This pin joins a levelling crank to the elbow of a robot's lower arm. In the arm is a 60 H7 socket, 55 mm deep, with an M12 thread in its floor. Outward from the socket's mouth follow a loose 12 mm spacer ring and a matched pair of tapered roller bearings, 60 × 95 × 56 mm, whose inner rings must be clamped against the spacer. A cover closes the crank's hub 80 mm from the mouth. The crank only rocks. If the elbow is driven into its upper stop, however, the pin sees 105 kN across it and 7.2 kN m of bending at the socket's mouth. The links and the stop load the crank on the arm's side of that mouth, not out at the bearings. It is fitted from the cover's side; 200 are made a year.

Bending where the bearings begin governs. Since the crank is loaded on the arm's side of the mouth, the bending grows outward: across the 12 mm spacer, 105 kN adds up to 1.3 kN m to the 7.2. The solid 60 mm section, less a 13.5 mm hole for the screw, has a modulus of about 21,150 mm³. So 8.5 kN m gives 400 MPa, roughly 60% of the yield of quenched and tempered 42CrMo4. The pin is turned from that bar and ground on the bearing seat.

The part in the socket is 59.98 mm, to slide in. The seat under the bearings is 60.02 mm, so that the inner rings can't creep. A 70 mm head, 6 mm thick, bears on the inner ring at the open end.

One M12 screw through the middle draws everything together. The pin stops 0.5 mm short of the socket's floor; if it touched, the screw would clamp the pin and leave the rings loose. The screw's head is sunk 14 mm, and the pin ends 74 mm from the mouth, 6 mm short of the cover.

CAD program (build123d, mm):

```python
"""Crank pin."""

import math
from types import SimpleNamespace as Sizes
from build123d import *

DOWN = (0, 0, -1)
CLEARANCE = {3: 3.4, 4: 4.5, 5: 5.5, 6: 6.6, 8: 9, 10: 11, 12: 13.5, 16: 17.5, 20: 22}
COUNTERBORE = {4: 8, 6: 11, 8: 15, 10: 18, 12: 20, 16: 26, 20: 33}
MAIN_PIVOT = Sizes(bore=60, outer=95, seat=94.95, wide=56, seal=(70, 88, 8), spacer=12, socket=55, screw=12, screw_seat=60)
CRANK_PIN = Sizes(outside=[(59.98, 66.5), (60.02, 56), (70, 6)], bore=[], start=0.5 - MAIN_PIVOT.socket)


def outline(nodes):
    """A face bounded by tangents from node to node, with arcs at the corners and round the circles."""
    spots, count = [Vector(n[0], n[1]) for n in nodes], len(nodes)
    radii = [n[2] if len(n) == 4 else 0 for n in nodes]
    runs = []
    for k in range(count):
        j = (k + 1) % count
        span = spots[j] - spots[k]
        way = span.normalized().rotate(Axis.Z, math.degrees(math.asin((radii[k] - radii[j]) / span.length)))
        out = Vector(way.Y, -way.X)
        runs.append((spots[k] + out * radii[k], spots[j] + out * radii[j], way))
    turns = []
    for k, node in enumerate(nodes):
        (_, start, before), (end, _, after) = runs[k - 1], runs[k]
        if len(node) == 2:
            turns.append([start])
        elif len(node) == 4:
            sweep = math.degrees(math.atan2(before.cross(after).Z, before.dot(after))) % 360
            turns.append([start, spots[k] + (start - spots[k]).rotate(Axis.Z, sweep / 2), end])
        else:
            half = math.radians(before.get_angle(after)) / 2
            back = node[2] * math.tan(half)
            turns.append([start - before * back, start + (after - before).normalized() * node[2] * (1 / math.cos(half) - 1), start + after * back])
    edges = []
    for k, turn in enumerate(turns):
        assert (turn[0] - turns[k - 1][-1]).dot(runs[k - 1][2]) > 0, f"no room for the radius at {nodes[k]}"
        edges.append(Edge.make_line(turns[k - 1][-1], turn[0]))
        if len(turn) == 3:
            edges.append(Edge.make_three_point_arc(*turn))
    return Face(Wire(edges))


def spun(nodes, plane=Plane.XY):
    """A half section (radius, height) turned about a plane's normal."""
    return plane * Solid.revolve(Plane.XZ * outline(nodes), 360, Axis.Z)


def cut(*solids):
    add(list(solids), mode=Mode.SUBTRACT)


def drill(spots, way, *steps, lead=0, point=False):
    """Stepped holes from each spot; a step is (diameter, depth from the spot). lead chamfers the mouth, point leaves the drill's cone."""
    section, top = [(0, 0)], 0
    for diameter, depth in steps:
        section += [(diameter / 2, top), (diameter / 2, depth)]
        top = depth
    if lead:
        section[1:2] = [(steps[0][0] / 2 + lead, 0), (steps[0][0] / 2, lead)]
    cut(*[spun([*section, (0, top + 0.3 * diameter * point)], Plane(spot, z_dir=way)) for spot in spots])


def counterbore(spots, way, size, sink, depth):
    drill(spots, way, (COUNTERBORE[size], sink), (CLEARANCE[size], depth))


def stepped(steps, start, inside=False, edge=0.5):
    """The (radius, z) line of a turned outside or bore, with its sharp edges chamfered."""
    line, z, sign = [], start, -1 if inside else 1
    for k, (diameter, length) in enumerate(steps):
        radius = diameter / 2
        neck = inside and diameter == min(steps)[0]
        before, after = (sign * (diameter - steps[j][0]) > 4 * edge and not neck if 0 <= j < len(steps) else True for j in (k - 1, k + 1))
        line += [(radius - sign * edge, z), (radius, z + edge)] if before else [(radius, z)]
        z += length
        line += [(radius, z - edge), (radius - sign * edge, z)] if after else [(radius, z)]
    return line


def turned_lines(piece):
    """Outside and bore of a turned piece; a bore shorter than the piece is blind."""
    outside, bore = stepped(piece.outside, piece.start, edge=getattr(piece, "edge", 0.5)), stepped(piece.bore, piece.start, inside=True)
    if hasattr(piece, "nose"):
        outside[-2:] = [(outside[-2][0], outside[-1][1] - piece.nose[1]), (piece.nose[0] / 2, outside[-1][1])]
    if bore and bore[-1][1] < outside[-1][1]:
        bore[-2:] = [(bore[-2][0], bore[-1][1]), (0, bore[-1][1])]
    return outside, bore


def turned(piece):
    outside, bore = turned_lines(piece)
    closing = [] if bore and bore[-1][0] else [(0, outside[-1][1])]
    return spun(outside + closing + (bore[::-1] or [(0, piece.start)]))


with BuildPart() as pin:
    add(turned(CRANK_PIN))
    top = pin.part.bounding_box().max.Z
    counterbore([(0, 0, top)], DOWN, MAIN_PIVOT.screw, top - MAIN_PIVOT.screw_seat, top - CRANK_PIN.start)

result = pin.part
```
